Two removable covers, side by side, hide the dispensers behind a kiosk's white inner wall. The opening is 770 mm wide and 320 high. Measured from its lower edge, below which filled cups pass, a facing 840 mm wide begins at 370 and stands 21.5 mm off the wall; the covers should line up with it and leave a dark gap beneath it. Each cover hangs on two ledges that stand 18 mm out of the wall, 50 wide, their tops at 347.5 mm. Pot magnets, 16 mm across and 20 long, draw it to the wall's remaining metal. An attendant lifts both off daily, without tools, to wash behind them: the left one by a pull, 50 mm wide and standing 18 mm out, that is welded to its face afterwards as a separate piece, then the right one by its bared inner edge. 300 a year are needed.

Each cover is a shallow tray of 1.5 mm steel sheet, 418 mm wide. Two of them with a 4 mm gap make up the 840 of the facing above. The height of 349 starts level with the opening's lower edge, so nothing hangs into the cups' way, and leaves a 21 mm shadow gap at the top.

The 21.5 mm flanges do three jobs. They stiffen the face, the top one hangs on the ledges, and inside they leave exactly the 20 mm that the magnets need to reach the wall. A flat sheet on spacers would drum and show its edges; a plastic tray would need a tool.

Laser and press brake make it without tooling. The flanges end 3 mm short of each corner, so the bends do not collide, and the corners stay unwelded because the panel only hangs. At about 2 kg it lifts off with one hand.

The part in FreeCAD (millimetres):

```python
"""Service panel. The origin is the middle of its outer face, 174.5 mm above the opening's lower edge; y points up and z to the wall."""

import FreeCAD as App
import Part
from FreeCAD import Vector

SHEET = 1.5
FACING_DEPTH = 21.5
PANEL = (418, 349)


def block(across, along, bottom, top, r):
    """A box centred on the z axis, with its two lower edges along y rounded."""
    box = Part.makeBox(across, along, top - bottom, Vector(-across / 2, -along / 2, bottom))
    edges = [e for e in box.Edges
             if abs(e.CenterOfMass.z - bottom) < 1e-6 and abs(e.CenterOfMass.y) < 1e-6]
    return box.makeFillet(r, edges)


def fold(across, along, depth, t, r=None):
    """A sheet bent up along two sides, with inner bend radius r."""
    r = r or t
    outside = block(across, along, 0, depth, r + t)
    inside = block(across - 2 * t, along + 2, t, depth + 1, r)
    return outside.cut(inside)


def tray(w, h, depth, t=SHEET):
    """Feature: a face on z = 0 with four flanges folded up."""
    sides = fold(w, h - 4 * t, depth, t)
    ends = fold(h, w - 4 * t, depth, t).rotated(Vector(0, 0, 0), Vector(0, 0, 1), 90)
    return sides.fuse(ends).removeSplitter()


result = tray(*PANEL, FACING_DEPTH)
Part.show(result)
```
